End piece of the thumb on a cord-driven prosthetic hand; it meets the fingertips in a pinch. Datum: its hinge pin, x toward the thumb's end, z toward the gripping side.
- Hinges on a tongue 5.4 mm wide and 5.7 mm in radius. The thumb's link has a stop face at x = -4.35 on the back. Travel is 96°.
- Hinge pin: 4.4 mm, 13.6 mm long, with a flat 1.7 mm from its axis. Head 5.4 mm wide and 2 mm long. The far end has a sprung barb whose shoulder is 12.7 mm from the head's face; it must pass a ledge 1.85 mm from the axis.
- Cord: 0.6 mm, up to 100 N when the thumb alone meets an object (friction left out), comes over the tongue at z = 3.5 and is knotted here.
- An elastic loop, 6.4 mm, runs from a hook at x = 1.8, z = -5 along the back. The hook is part of the link, 3.2 mm wide, and reaches x = 7.8 with the thumb open.
- The fingertips meet it at about 40° to its length.
- Room: 45 mm long, 18 mm wide. 40 a year.

The tip needs a broad gripping pad, a strong hinge and somewhere to tie the cord. It is printed in PLA on its back, flattened 7.4 mm from the pin, with support under the pad. Fine layers suit the broad, shallow back.

The body is 13.2 mm wide at the hinge and 15.2 mm at the pad, and ends 38.6 mm from the pin. With the cheeks' 6 mm behind the pin, the tip is 44.6 mm long and fits the room. A body that ended 40 mm from the pin would make it 46 mm, 1 mm too long. The pad turns by about 40°, to lie against the fingertips.

A 6 mm fork leaves two 3.6 mm cheeks. One holds the pin's head in a keyed recess. The other seats the axle closely and has the barb's ledge. Heels at x = -4.3 stop the open thumb.

The cord is tied round a 2.6 mm square bar across an open pocket, centred 16.6 mm ahead of the pin. At 100 N over 6 mm the bar would see about 54 MPa with loose ends (100 × 6 / 4 over 2.8 mm³), which is about all that PLA stands. Its ends are one with the pocket's walls, which halves the bending, to about 27 MPa. A trough in the back surrounds the tip's own hook for the other end of the elastic, so the loop lies below the surface.

The part in CadQuery (millimetres):

```python
"""Thumb tip."""

import math
import cadquery as cq

KNUCKLE_R = 6  # radius of the cheeks round the pin; also the height of the gripping side at the hinge
PLAY = 0.2  # a side, between printed faces that slide or turn
KEY_PLAY = 0.1  # between faces that only lie on each other
LEAD_IN, KEY_LEAD = 0.4, 0.3  # chamfers on bores and on the recesses for the pins' heads
SLOT = 6
BOW_SPANS = 14
FAR = 60  # length of a cut that runs out into the air
PIN_D = 4.4
PRONG = 0.9
BARB_LENGTH = 0.9
END_PLAY = 0.4  # behind the barbs, with the head at the bottom of its recess
THROAT_LENGTH = 1.5  # of the narrow part of a seat, which the barbs snap through
PIN_SLIT = 0.6
BARB, NECK_PLAY = 0.35, 0.25  # how far the square barb catches, for a pull of 11 N; play between ledge and prong
PRONG_TOP = 0.9
PRONG_NECK = PIN_D / 2 - BARB - NECK_PLAY
SEAT_PLAY = 0.15  # at the axle's two flat faces in the far cheek
AXLE_FACE = PRONG_NECK - PRONG - PIN_SLIT  # in the throat, where this face of the axle bears on a key over the prong
TIP_SHANK = dict(flat=1.7, head=5.4)
PINS = {  # span: over the cheeks; far: the cheek at the barb's end; seat: length of the head
    "thumb tip": dict(TIP_SHANK, span=13.2, far=3.6, seat=2),
}
HOOK, TROUGH, UNDERCUT, THROAT = 3.2, 6, 1.6, 1.4
TIP_FLOOR = 4.5
TIP_HOOK = 17.8
TIP_BACK, TIP_HEEL, FORK_DEPTH = 7.4, 4.3, 8
POCKET_FLOOR, POCKET_CORNER, TIE, TIE_WINDOW = 0.4, 1.2, 2.6, 2.8
TIE_Z = KNUCKLE_R - TIE / 2 - KEY_PLAY
TIP_ROWS = [  # x, z, tilt, height, fullness on the gripping side and on the back
    (-7, -0.8, 0, 13.6, 7, 4.5),
    (-1, -0.8, 0, 13.6, 7, 4.5),
    (5, -0.8, 0, 13.6, 7, 4.5),
    (11, -0.8, 0, 13.6, 6.5, 4.4),
    (16.5, -0.6, 9, 13.4, 5, 4),
    (21, 1.3, 28, 12.3, 3.4, 3.4),
    (25, 4.3, 40, 10.8, 2.6, 2.9),
    (29, 7.9, 43, 9.2, 2.4, 2.6),
]
TIP_DOME = 4.6
TIPS = {
    "thumb": dict(longer=5, tie=15.3, pin="thumb tip", widths=(13.2, 13.2, 13.8, 14.8, 15.2, 15, 14.2, 12.2)),
}


def polar(r, degrees, centre=(0, 0)):
    return centre[0] + r * math.cos(math.radians(degrees)), centre[1] + r * math.sin(math.radians(degrees))


def rounded(width, height, radius):
    return cq.Sketch().rect(width, height).vertices().fillet(radius)


def head_recess(d, flat, head, seat, play):
    """Keys a pin's head; with its lead-in."""
    sections = [
        rounded(head + 2 * (play + more), d / 2 + flat + 2 * (play + more) + KEY_PLAY, LEAD_IN + more).moved(cq.Location(cq.Vector(0, 0, -y)))
        for y, more in ((-2 * LEAD_IN, LEAD_IN + KEY_LEAD), (-LEAD_IN, LEAD_IN + KEY_LEAD), (KEY_LEAD, 0), (seat, 0))
    ]
    return cq.Workplane("XZ", origin=(0, 0, (d / 2 - flat) / 2)).placeSketch(*sections).loft(ruled=True)


def pin_seat(flat, head, span, far, seat):
    """What a digit's pin takes out of the piece that holds it: recess, bore, a closer seat for the axle in the far cheek, and room for the barb."""
    r, entry, shoulder, end = PIN_D / 2, span - far, span - BARB_LENGTH, span + 2 * END_PLAY
    throat = shoulder - THROAT_LENGTH
    hole = (
        cq.Workplane("XY")
        .polyline([(0, seat), (r + PLAY, seat), (r + PLAY, entry - KEY_PLAY), (r + KEY_PLAY + KEY_LEAD, entry), (r + KEY_PLAY, entry + KEY_LEAD), (r + KEY_PLAY, shoulder), (r + 2 * PLAY, shoulder), (r + 2 * PLAY, end), (0, end)])
        .close()
        .revolve(360, (0, 0), (0, 1))
        .union(head_recess(PIN_D, flat, head, seat, PLAY))
    )

    # a floor for the pin's flat, the ledge that the barb catches behind, and the key for the axle's face, each with a lead-in
    floor = -flat - SEAT_PLAY
    hole = hole.cut(
        cq.Workplane("YZ")
        .polyline([(entry + KEY_LEAD, floor), (shoulder, floor), (shoulder, -PIN_D), (entry, -PIN_D), (entry, floor - KEY_LEAD)])
        .close()
        .extrude(PIN_D, both=True)
    )
    for face, foot in ((r - BARB, -PIN_D), (AXLE_FACE + SEAT_PLAY, PRONG_TOP + PLAY)):
        hole = hole.cut(
            cq.Workplane("XY", origin=(0, 0, foot))
            .polyline([(-face, throat), (-face, shoulder), (-PIN_D, shoulder), (-PIN_D, throat - KEY_LEAD), (-face - KEY_LEAD, throat - KEY_LEAD)])
            .close()
            .extrude(2 * PIN_D)
        )
    return hole


def trough(tip, way, floor):
    """The U-shaped groove round a hook whose free end lies at x = tip and points that way, with the throat under that end."""
    middle = tip - way * FAR / 2
    groove = cq.Workplane("XY", origin=(middle, 0, -floor)).placeSketch(rounded(FAR + TROUGH - HOOK, TROUGH, TROUGH / 3)).extrude(-FAR / 4)
    hook = cq.Workplane("XY", origin=(middle, 0, -floor)).placeSketch(rounded(FAR, HOOK, HOOK / 4)).extrude(-FAR / 4)
    root = tip - way * UNDERCUT
    throat = (
        cq.Workplane("XZ")
        .polyline([(root, -floor), (tip + way * PLAY, -floor), (tip + way * PLAY, -floor - THROAT - 0.5), (root, -floor - THROAT + 0.3)])
        .close()
        .extrude(HOOK / 2 + PLAY, both=True)
    )
    return groove.cut(hook).union(throat)


def even(rows, count):
    """So many rows at even steps, on curves that pass through the given rows and never overshoot them."""
    rates = [[v - u for u, v in zip(a, b)] for a, b in zip(rows, rows[1:])]
    slopes = [rates[0], *([2 * p * q / (p + q) if p * q > 0 else 0 for p, q in zip(a, b)] for a, b in zip(rates, rates[1:])), rates[-1]]
    out = []
    for step in (i * len(rates) / (count - 1) for i in range(count)):
        k = min(int(step), len(rates) - 1)
        t = step - k
        out.append([(1 - t) ** 2 * ((1 + 2 * t) * a + t * p) + t * t * ((3 - 2 * t) * b + (t - 1) * q) for a, b, p, q in zip(rows[k], rows[k + 1], slopes[k], slopes[k + 1])])
    return out


def bow(start, end, rise, fullness):
    """Half a superellipse from start to end, standing out by the vector rise; fullness 2 is an ellipse, 6 nearly square."""
    middle = (start + end) * 0.5
    fine = [middle + (start - middle) * math.copysign(abs(c) ** (2 / fullness), c) + rise * round(s, 9) ** (2 / fullness) for c, s in (polar(1, k / 2) for k in range(361))]
    run = [0]
    for a, b in zip(fine, fine[1:]):
        run.append(run[-1] + (b - a).Length)
    points = [start]
    i = 0
    for k in range(1, BOW_SPANS):
        along = run[-1] * k / BOW_SPANS
        while run[i + 1] <= along:
            i += 1
        points.append(fine[i] + (fine[i + 1] - fine[i]) * ((along - run[i]) / (run[i + 1] - run[i])))
    points.append(end)
    return cq.Edge.makeSpline(points, tangents=[rise.normalized() * (way * run[-1] / BOW_SPANS) for way in (1, -1)], parameters=list(range(BOW_SPANS + 1)), scale=False)


def tip_section(x, z, tilt, height, grip, back, width):
    c, s = polar(height / 2, tilt)
    left, right, rise = cq.Vector(x, -width / 2, z), cq.Vector(x, width / 2, z), cq.Vector(-s, 0, c)
    return cq.Wire.assembleEdges([bow(right, left, rise, grip), bow(left, right, rise * -1, back)])


def tip(longer, tie, pin, widths):
    rows = even([(x + longer * min(k / 3, 1), *row, width) for k, ((x, *row), width) in enumerate(zip(TIP_ROWS, widths))], 15)
    x, z, tilt, height, grip, back, width = rows[-1]
    for share, rise in (polar(1, turn) for turn in (22, 44, 65, 83)):
        rows.append((*polar(TIP_DOME * rise, tilt, (x, z)), tilt, height * share, grip, back, width * share))
    part = cq.Workplane(obj=cq.Solid.makeLoft([tip_section(*row) for row in rows]))
    part = part.cut(cq.Workplane("XY", origin=(0, 0, -TIP_BACK)).rect(2 * FAR, 2 * FAR).extrude(-FAR))

    # round cheeks with the heels that stop the joint, and the fork between them
    heel = (-TIP_HEEL, -math.sqrt(KNUCKLE_R**2 - TIP_HEEL**2))
    part = part.cut(
        cq.Workplane("XZ")
        .moveTo(0, KNUCKLE_R)
        .threePointArc(polar(KNUCKLE_R, 150), heel)
        .lineTo(-TIP_HEEL, -FAR)
        .lineTo(-FAR, -FAR)
        .lineTo(-FAR, FAR)
        .lineTo(0, FAR)
        .close()
        .extrude(FAR, both=True)
    )
    part = part.cut(cq.Workplane("XY").box(FAR + FORK_DEPTH, SLOT, 2 * FAR, centered=(False, True, True)).translate((-FAR, 0, 0)))

    # cord pocket with its tie bar
    pocket = tie + TIE + TIE_WINDOW
    part = part.cut(cq.Workplane("XY", origin=(pocket / 2, 0, POCKET_FLOOR)).placeSketch(rounded(pocket, SLOT, POCKET_CORNER)).extrude(FAR))
    part = part.union(cq.Workplane("XZ", origin=(tie + TIE / 2, 0, TIE_Z)).placeSketch(rounded(TIE, TIE, LEAD_IN)).extrude(SLOT / 2 + KEY_PLAY, both=True))

    part = part.cut(trough(TIP_HOOK, 1, TIP_FLOOR))
    seat = pin_seat(**PINS[pin]).rotate((0, 0, 0), (0, 1, 0), 180).translate((0, -PINS[pin]["span"] / 2, 0))
    return part.cut(seat)


result = tip(**TIPS["thumb"])
```
